The arm of a belt tensioner is kept on its spindle by a plate at the spindle's front end. Distances run forwards from the spindle's shoulder.

- The shoulder is 26 mm across. In front of it the spindle goes on as a rounded hexagon, 22.5 mm across flats with R3 corners. Its length will follow the plate.
- Six teeth of the spindle's aluminium are formed over the plate, one at each flat, out to 25 mm across.
- A plastic washer, 35.8 mm across, presses on the plate's rear face with 400 N. The plate must support it to its edge and must not turn.
- The plate lies in a recess of the swinging arm, 37 mm across, and must not touch it.
- The belt's edge runs 8 mm in front of the shoulder.
- Road water reaches the plate. 100,000 are needed a year.

A flat blank does this job, so I take 3 mm DC01 steel, blanked and pierced in one stroke, tumbled and zinc plated.

The washer pushes at a mean radius of about 16 mm, and the teeth hold at about 12 mm over half the circumference. That bends the plate with some 46 N mm per millimetre, or 30 MPa. Half the thickness would see 120 MPa, close to the steel's yield.

At 35.8 mm across, the plate backs the washer to its edge and clears the arm's recess by about 0.6 mm all round. The bore is the spindle's hexagon with 0.3 mm of play across flats, so the plate drops on and can't turn. Its rounded corners follow those of the spindle.

The model, in CadQuery:

```python
"""Front plate."""

import math

import cadquery as cq

NECK_AF, NECK_CORNER, NECK_PLAY = 22.5, 3, 0.3  # spindle's tip
PLATE_D = 35.8
PLATE_T = 3


def neck(height, play=0):
    """The rounded hexagon that keys the front plate to the spindle."""
    return (
        cq.Workplane("XY")
        .polygon(6, (NECK_AF + play) / math.cos(math.pi / 6))
        .extrude(height)
        .edges("|Z")
        .fillet(NECK_CORNER + play / 2)
    )


plate = (
    cq.Workplane("XY")
    .circle(PLATE_D / 2)
    .extrude(PLATE_T)
    .cut(neck(PLATE_T, NECK_PLAY))
)

result = plate
```
